Two jobs for one small part: clamp the front of a quadcopter's top plate to the camera cage, and give a soft GPS holder something to snap onto. Two are used per craft, 1,000 a year.

Heights count from the plate's upper face. The plate is 2.5 mm thick with a 2.2 mm hole. Directly beneath it the cage has an M2 thread 3.1 mm deep. The holder's ear is elastic and 3.6 mm high. It has a recess 3.8 mm across up to 1.3 mm, then a web with a 1.5 mm hole up to 2.8 mm, then a 2.3 mm bore to the top. The holder is pulled off and pushed on by hand, in the field and in the wet. The part must be tightened with an ordinary spanner.

The holder's ear sets the upper half and the cage's thread the lower. Stainless 303 suits wet use and turns cleanly. Hexagon bar, 3 mm across flats, gives the spanner faces without milling, so thread, neck and head are turned in one chucking.

The hexagon is left 1.2 mm high as a collar that clamps the plate. Its corners measure 3.46 mm and fit the 3.8 mm recess. Above it a neck of 1.5 mm diameter and 1.6 mm length takes the 1.5 mm web with a little play. The head is 2.2 mm across, 0.7 mm more than the hole, so the ear has to stretch to pass. A 0.3 mm chamfer helps it on.

Below the collar the M2 shank is 5 mm long: 2.5 mm through the plate and 2.5 mm into the cage, short of the thread's end. Dry, it could shake loose in flight, as the holder's round recess lets the hexagon turn. The 2.5 mm in the cage therefore goes in degreased, with a drop of medium-strength thread lock, which cures for a day before the first flight. The spanner still undoes it, and refitting takes a fresh drop.

The model, in build123d:

```python
"""Stud."""

from build123d import *

M2 = 2
TOP_T = 2.5
STUD_THREAD = 2.5  # in the cage, fitted with thread lock
STUD_EDGE = 0.3
STUD_HEAD_D, STUD_H = 2.2, 4.2
STUD_AF = 3
STUD_COLLAR = 1.2
STUD_NECK_D = 1.5
STUD_NECK_H = 1.6
UP = (Align.CENTER, Align.CENTER, Align.MIN)
DOWN = (Align.CENTER, Align.CENTER, Align.MAX)

with BuildPart() as stud:
    with BuildSketch():
        RegularPolygon(STUD_AF / 2, 6, major_radius=False)
    extrude(amount=STUD_COLLAR)
    Cylinder(STUD_NECK_D / 2, STUD_H, align=UP)
    with Locations((0, 0, STUD_H)):
        Cylinder(STUD_HEAD_D / 2, STUD_H - STUD_COLLAR - STUD_NECK_H, align=DOWN)
    Cylinder(M2 / 2, TOP_T + STUD_THREAD, align=DOWN)
    ends = stud.edges().filter_by(GeomType.CIRCLE).sort_by(Axis.Z)
    chamfer([ends[0], ends[-1]], STUD_EDGE)

result = stud.part
```
